On a tile-laying machine, finished mosaics are lifted off on flat pallets and empty ones set down by hand. Two of these parts locate each pallet on the plywood deck.

- Deck: 15 mm thick, with a hole 6.1 mm in diameter and 12.5 mm deep for each part.
- Pallet: a 4 mm plate with a round 6.1 mm hole at one side and a slot 6.2 mm wide at the other. A 1.5 mm sheet on top has an 8 mm sight hole over each.
- A pallet set down 2 mm out of place must find its own way home.
- Carried tiles pass 38 mm above the deck; stay well below that.
- The part must not lift out with the pallet.
- 160 a year.

The part has to locate closely and still catch a pallet that is 2 mm off. It is turned from 6 mm ground 303 bar and parted off in one chucking, so the locating diameter comes with the bar and needs no plating.

The lower 12.5 mm fills the deck's hole and is bonded there; the 0.05 mm gap all round takes the adhesive. Above the deck, 3 mm stay cylindrical, inside the 4 mm plate, and leave 0.05 mm a side in the round hole.

From there a cone runs up to a 1.5 mm tip, 10 mm above the deck. The hole's radius is 3.05 mm and the tip's 0.75 mm, so the cone catches a pallet up to 2.3 mm aside. The top shows in the sight hole and stays 28 mm under passing tiles.

The model, in FreeCAD:

```python
"""Pallet pin. Its cone finds a pallet that is set down 2 aside."""

import FreeCAD as App
import Part
from FreeCAD import Vector

PIN_D, PIN_DEPTH, PIN_LAND, PIN_H, PIN_TIP = 6, 12.5, 3, 10, 1.5

r = PIN_D / 2
shank = Part.makeCylinder(r, PIN_DEPTH + PIN_LAND, Vector(0, 0, -PIN_DEPTH))
cone = Part.makeCone(r, PIN_TIP / 2, PIN_H - PIN_LAND, Vector(0, 0, PIN_LAND))
pin = shank.fuse(cone).removeSplitter()

result = pin
Part.show(result)
```
